Two optical units in a module need holding down, and the shield wall that they pass through needs its upper half. Take x back from the cage's stop and depth from the belly face. The trough is 11.7 mm wide from x 2.1, with side notches at x 5.55 to 6.55, 13.15 mm across and 1.6 deep. The laser box stands on a thermal pad; its top is 1.5 deep, 5 mm wide and central on its receptacle, from x 7 to 17 on the right, seen from the nose with the belly up. A cover presses at 0.35 deep from x 7.6 back; further forward it lies 0.2 deep, and presses through a latch spring's foot, 0.15 mm thick, over the wall. Both 2.9 mm receptacles lie 4.15 deep, 6.25 apart, and the wall stands at x 5.6 to 6.5. Behind it a conductive gasket, 0.65 mm thick, is pressed to 0.5. A latch arm, 2.65 mm wide, rocks 14° down from a pivot at x −1.6, 0.25 deep; its lugs, 4.4 mm across at x 3.3 and 0.4 to 1.05 deep, must be kept from moving forward. Two ends of a contact collar, 7 mm apart, need support 0.25 deep at x 3.3 to 5.5. Yearly quantity is 100,000.

Blocks, saddles and a shield wall in one piece that must conduct: a zinc die casting, plated with copper and nickel. Everything opens up or down, so the die needs no slides.

The lid fills the 1.15 mm between laser box and cover, so the cover's pressure holds the box on its thermal pad. Two ears in the side notches fix it lengthways, without a screw. It is 11.45 mm wide, leaving about 0.1 mm a side in the drafted trough.

Below the lid hangs the wall's upper half, with 3.0 mm saddles over the receptacles and a chamfer that leads a gasket in behind it. A rib further forward has a 2.9 mm slot for the latch's arm and ends at x 3.05, 0.25 mm ahead of the lugs. Its back falls away by another 0.25 mm lower down, because the lugs swing forward as they sink. Two lands, 0.1 mm above the lid, carry the collar's ends.

CAD program (CadQuery, mm):

```python
"""Retainer, belly up: x runs back from the cage's stop, and the belly face is at z = 9.25, so a depth d lies at z = 9.25 - d."""

import cadquery as cq

HEIGHT = 8.55
TOP = 0.7
BELLY, MIDDLE = TOP + HEIGHT, TOP + HEIGHT / 2
POST_W = 2.65
PLAY, DRAFT = 0.1, 1
NOTCH_W = POST_W + 0.25
LC_PITCH = 6.25
LC_Z = 5.1
CATCH_X = -7.4
PORT_END = CATCH_X + 8.7
PORTS = TX_Y, RX_Y = -LC_PITCH / 2, LC_PITCH / 2
TROUGH_W = 11.7
TROUGH_X = PORT_END + 0.8
WALL_X, WALL_T, LEAD_IN = 5.6, 0.9, 0.12  # the shield wall behind the latch: its lower half is the body's, its upper half the retainer's
WALL_END = WALL_X + WALL_T
COVER_T = 0.2
LEAF_T = 0.15
FOOT_W = 12.5
FOOT_Z = BELLY - COVER_T - LEAF_T
COLLAR_T = 0.05
BAND_END = 5.5
BAND_GAP = 7
NECK_H = HEIGHT - 2 * (COVER_T + COLLAR_T)
PIVOT_X = -1.6
LUG_X = 4.9
LUG_W = 4.4
BARREL_D = 2.9
GASKET_FITTED = 0.5
BORE_D, UNIT_X = BARREL_D + PLAY, WALL_END + GASKET_FITTED
TOSA_L = 10
TOSA_W = 5
TOSA_H = 5.3
RETAINER_W, RETAINER_X, LID_Z = TROUGH_W - 2.5 * PLAY, TROUGH_X + PLAY, LC_Z + TOSA_H / 2
RIB_END, RIB_Z, LID_END = LUG_X + PIVOT_X - 0.25, LC_Z + 1, UNIT_X + TOSA_L - 1
LUG_ROOM, RIB_RELIEF = LUG_W + 4 * PLAY, 0.25  # the rib's back falls away where the lugs swing forward


def block(x0, x1, width, z0, z1, y=0):
    return cq.Workplane("XY", origin=((x0 + x1) / 2, y, (z0 + z1) / 2)).box(x1 - x0, width, z1 - z0)


def saddles(x0, x1):
    """The seats of both receptacles."""
    return (
        cq.Workplane("YZ", origin=(x0, 0, 0))
        .pushPoints([(y, LC_Z) for y in PORTS])
        .circle(BORE_D / 2)
        .extrude(x1 - x0)
    )


half = RETAINER_W / 2

# Lid, which holds the transmitter down on its pad, with two ears that lie in the body's notches
inner_corner = (UNIT_X + 2, TX_Y + TOSA_W / 2)
lid = (
    cq.Sketch()
    .polygon([
        (RETAINER_X, -half),
        (LID_END, -half),
        (LID_END, TX_Y + TOSA_W / 2),
        inner_corner,
        (UNIT_X + 2, half),
        (RETAINER_X, half),
        (RETAINER_X, -half),
    ])
    .vertices("<X or >X or >Y")
    .fillet(0.5)
    .reset()
    .vertices(cq.selectors.NearestToPointSelector((*inner_corner, 0)))
    .fillet(1)
    .reset()
)
retainer = (
    cq.Workplane("XY", origin=(0, 0, LID_Z))
    .placeSketch(lid)
    .extrude(FOOT_Z - LID_Z, taper=DRAFT)
    .union(block(WALL_X + PLAY / 2, WALL_END - PLAY / 2, FOOT_W, LID_Z, FOOT_Z))
)

# Upper half of the shield wall, with a lead-in for the gasket, and the rib that holds the barrels down
wall = (
    cq.Workplane("XZ")
    .polyline([
        (WALL_X, LC_Z),
        (WALL_END - LEAD_IN, LC_Z),
        (WALL_END, LC_Z + 3 * LEAD_IN),
        (WALL_END, LID_Z),
        (WALL_X, LID_Z),
    ])
    .close()
    .extrude(half, both=True)
)
retainer = (
    retainer.union(wall)
    .union(block(RETAINER_X, RIB_END, RETAINER_W - 1, RIB_Z, LID_Z))
    .cut(saddles(RETAINER_X, WALL_END))
)

# Lands under the collar's ends, and the room of the latch's arm and lugs
for side in (-1, 1):
    retainer = retainer.union(
        block(
            RETAINER_X + 0.5,
            BAND_END,
            half - PLAY - BAND_GAP / 2,
            FOOT_Z,
            MIDDLE + NECK_H / 2,
            side * (half - PLAY + BAND_GAP / 2) / 2,
        )
    )
lug_room = (
    cq.Workplane("XZ")
    .polyline([(RIB_END - RIB_RELIEF, RIB_Z), (WALL_X, RIB_Z), (WALL_X, FOOT_Z), (RIB_END, FOOT_Z)])
    .close()
    .extrude(LUG_ROOM / 2, both=True)
)
retainer = retainer.cut(block(RETAINER_X, RIB_END, NOTCH_W, RIB_Z, BELLY)).cut(lug_room)

result = retainer
```
